A robot's battery is drawn out rearward for exchange and needs something to slide on and stop against. The datum is the castor bridge's top, under the battery's middle; x runs forward.
- Battery: 210 long, 180 wide, 140 high, 7 kg, with all edges rounded to 5 mm.
- The bridge's flat top reaches from x −76 rearward. It has M4 threads at x −161, y ±45; the same two screws hold the battery's removable keeper.
- The floor plate's top is 50 mm lower, with M4 threads at x 128, y ±40.
- A motor drive begins at x 144.
- Loads: 210 N downward over bumps, 70 N forward in a hard stop.
- The battery must go in without looking, and must not shift sideways.
- 100 a year.

One folded sheet can be slide, guide and stop. It is 2 mm DC01 steel, laser-cut, bent and zinc-plated. The rear lies on the bridge, and a 120 mm wide leg goes down to the floor plate, where a foot takes the two screws and ends clear of the motor drive.

Two side lips, 16 mm high, leave the battery 0.5 mm on each side. At the front two 20 mm wide tabs are bent up beside the leg, as stops.

Over the 191 mm between bridge and leg, 210 N spread along the battery gives 5 N m. Even a flat sheet 180 mm wide would see about 42 MPa, and the lips stiffen it further. In a hard stop each tab takes 35 N about 11 mm above the sheet: 29 MPa.

The rear screw holes are plain 4.5 mm clearance holes, so the keeper's screws pass through into the bridge.

CAD program (build123d, mm):

```python
"""Battery tray. A slide with two lips and two front stops. Its rear lies on the castor bridge and its leg stands on the floor plate.
Drawn from the floor under the robot's drive axle; the brief's datum is at x -185, z 104."""

from build123d import *

SIDES = (-1, 1)  # right, left


def both(x, y):
    return [(x, side * y) for side in SIDES]


CLEAR = {3: 3.4, 4: 4.5, 5: 5.5, 6: 6.6, 8: 9}  # ISO 273 clearance holes
PLATE = 4
FLOOR_Z = 50
BRIDGE_Z = 100
DECK_Z = 266
CABINET_Z = 346
SHOULDER_Z = 916
FLOOR_TOP, BRIDGE_TOP, DECK_TOP, CABINET_TOP, SHOULDER_TOP = (z + PLATE for z in (FLOOR_Z, BRIDGE_Z, DECK_Z, CABINET_Z, SHOULDER_Z))
BATTERY_X, BATTERY, BATTERY_PLAY = -185, (210, 180, 140), 0.5
TRAY_T, TRAY_W, TRAY_LIP, TRAY_REAR, TRAY_LEG, TRAY_FOOT = 2, 120, 16, -358, -70, -48
BATTERY_Z = BRIDGE_TOP + TRAY_T
TRAY_HOLES = both(-57, 40)
KEEPER_HOLES = both(-346, 45)


def folded(plane, line, thick, radius):
    """The section of a bent strip from the corners of its middle line."""
    points = [Vector(p) for p in line]
    lefts = [Vector(-(b - a).Y, (b - a).X).normalized() for a, b in zip(points, points[1:])]
    mitres = [lefts[0], *((p + q) / (1 + p.dot(q)) for p, q in zip(lefts, lefts[1:])), lefts[-1]]
    flanks = {side: [p + m * (side * thick / 2) for p, m in zip(points, mitres)] for side in SIDES}
    with BuildSketch(plane) as section:
        Polygon(*flanks[-1], *flanks[1][::-1], align=None)
        for k, (p, q) in enumerate(zip(lefts, lefts[1:]), 1):
            inner = 1 if p.cross(q).Z > 0 else -1
            fillet(section.vertices().sort_by_distance(flanks[inner][k])[0], radius)
            fillet(section.vertices().sort_by_distance(flanks[-inner][k])[0], radius + thick)
    return section.sketch


mid, foot, top = BATTERY_Z - TRAY_T / 2, FLOOR_TOP + TRAY_T / 2, BATTERY_Z + TRAY_LIP
stop, lip = ((size + TRAY_T) / 2 + BATTERY_PLAY for size in BATTERY[:2])
with BuildPart() as tray:
    extrude(folded(Plane.YZ.offset(BATTERY_X), [(-lip, top), (-lip, mid), (lip, mid), (lip, top)], TRAY_T, TRAY_T), BATTERY[0] / 2 - 6, both=True)
    extrude(folded(Plane.XZ, [(TRAY_REAR, mid), (TRAY_LEG, mid), (TRAY_LEG, foot), (TRAY_FOOT, foot)], TRAY_T, TRAY_T), TRAY_W / 2, both=True)
    for side in SIDES:
        extrude(folded(Plane.XZ.offset(side * (TRAY_W / 2 + 14)), [(BATTERY_X, mid), (BATTERY_X + stop, mid), (BATTERY_X + stop, top)], TRAY_T, TRAY_T), 10, both=True)
    with Locations(*TRAY_HOLES, *KEEPER_HOLES):
        Cylinder(CLEAR[4] / 2, 400, mode=Mode.SUBTRACT)

result = tray.part
```
